- Covers a linear actuator that lies along a forearm cuff, so that it doesn't catch on clothing.
- Datum: the cuff's flat side (height 0) and the actuator's centre plane; x toward the elbow from the wrist.
- Cuff: cloth, flat for 10 mm on each side of the centre plane, then curving away with 26 mm radius.
- Inside: a cradle 22 mm wide and 12 mm high from x = 14 to 82, and the actuator's housing, 18 mm wide and up to 18.5 mm high, from x = 40.5 to 82.
- Rear: the actuator's fixing screw at x = 85.5 must stay reachable.
- Service: with that screw out, the actuator leaves toward the hand. Its housing, 15 mm from underside to top, must be lifted over the cradle's saddle, which is 8 mm high at x = 16 to 22.
- A 38 mm wide strap may be drawn over it round x = 63.
- The cradle takes the actuator's pull. At full stroke the actuator's nose, at x = −13, also lifts off the cuff with up to 40 N.
- 100 a year; dry use.

This is a cover that also helps to hold the nose down, which needs a test. It is a laser cut rectangle of 1.5 mm stretch cloth, folded over the actuator and sewn down.

Inside it is 22.4 mm wide and 18.9 mm high, a few tenths over the cradle and the housing. It stands 20.4 mm off the cuff, with its top edges rounded to 7 mm so that a strap lies smoothly over it.

Each side ends in a 6.5 mm flange for the seam. The walls come down where the cuff has already begun to curve, so the flanges are folded to lie 16 degrees round its shoulder; flat ones would stand off the cuff.

It runs from x = 7 to 82 and is open at both ends. At the rear it stops short of the fixing screw. At the front the actuator is drawn out, so that edge, which gets the wear, is hemmed 7 mm deep.

On its way out the housing's top rises to 8 + 15 = 23 mm over the saddle, 4.1 mm more than the room inside. The cloth must stretch by about an eighth there, and by a fifth at the doubled hem. So it must be cut with its stretch running round the actuator, and hemmed with a stretch stitch.

The same stretch lets the nose rise further at full stroke. So the test must be made with the cloth cut this way, the strap open and 40 N lifting the nose. If it rises too far, the cradle must hold it down instead of the cover.

The model, in build123d:

```python
"""Actuator pocket. Both flanges are sewn to the cuff. It is open at both ends, and hemmed at the front. Without its fixing screw, the actuator is lifted over the cradle's saddle and drawn out there."""

import math
from build123d import *

CLOTH = 1.5
STITCH_W, STITCH_DEPTH, HEM = 0.8, 0.25, 7  # a row of stitches sinks into the cloth; its distance from a hemmed edge
CUFF_Z = 36
CUFF_R = 26
POCKET_FRONT = 7
POCKET_SEAM_X = 82
POCKET_H = 20.4
POCKET_HALF_W = 12.7
POCKET_R = 7
POCKET_SEAM_H = 14
FLANGE_W = 6.5
FOLD_R = 1.5 * CLOTH
POCKET_FLANGE_AT = 16


def along_x(x):
    return Plane.YZ.offset(x)


def laid_line(start, heading, steps):
    """The middle of a strip: from start, straights by their length and arcs by radius and angle."""
    at, way = Vector(start), Vector(1, 0).rotate(Axis.Z, heading)
    with BuildLine() as line:
        for step in steps:
            edge = JernArc(at, way, *step) if isinstance(step, tuple) else PolarLine(at, step, direction=way)
            at, way = edge @ 1, edge % 1
    return line.wire()


def strip(line, thickness, plane, length):
    """Cloth that is folded to a line on that plane."""
    with BuildPart() as cloth:
        with BuildSketch(plane):
            with BuildLine():
                add(line)
            trace(line_width=thickness)
        extrude(amount=length)
    return cloth.part


def pocket_line(height):
    """The middle of a pocket's cloth, as y from the cuff's flat side and z: flange, fold, wall, corner, crown, and the same down again."""
    slope, wall_z, r = math.radians(POCKET_FLANGE_AT), POCKET_HALF_W - CLOTH / 2, POCKET_R - CLOTH / 2
    crease = (CUFF_R + CLOTH / 2 - (wall_z - CUFF_Z + CUFF_R) * math.sin(slope)) / math.cos(slope) - CUFF_R
    fold = FOLD_R * math.tan(math.pi / 4 - slope / 2)
    start = Vector(crease, -wall_z) - Vector(math.sin(slope), math.cos(slope)) * (fold + FLANGE_W)
    side = [FLANGE_W, (FOLD_R, POCKET_FLANGE_AT - 90), height - POCKET_R - crease - fold, (r, 90)]
    return laid_line(start, 90 - POCKET_FLANGE_AT, [*side, 2 * (wall_z - r), *side[::-1]])


x = (POCKET_FRONT, POCKET_SEAM_X)
height = POCKET_H
hem = True

line = pocket_line(height)
cloth = strip(line, CLOTH, along_x(x[0]), x[1] - x[0])
rows = [(line @ f, (line % f).rotate(Axis.Z, -90)) for run in (FLANGE_W / 2, FLANGE_W + POCKET_SEAM_H) for f in (run / line.length, 1 - run / line.length)]
with BuildPart() as pocket:
    add(cloth)
    with BuildSketch(along_x(x[0])):
        with Locations([Location(at + out * (CLOTH / 2), (0, 0, math.degrees(math.atan2(out.Y, out.X)))) for at, out in rows]):
            Rectangle(2 * STITCH_DEPTH, STITCH_W)
    extrude(amount=x[1] - x[0], mode=Mode.SUBTRACT)
    if hem:
        with BuildSketch(along_x(x[0] + HEM)):
            with Locations((POCKET_R - CLOTH, 0)):
                Rectangle(height, 4 * POCKET_HALF_W, align=(Align.MIN, Align.CENTER))
            RectangleRounded(2 * (height - STITCH_DEPTH), 2 * (POCKET_HALF_W - STITCH_DEPTH), POCKET_R - STITCH_DEPTH, mode=Mode.SUBTRACT)
        extrude(amount=STITCH_W, mode=Mode.SUBTRACT)

result = pocket.part
```
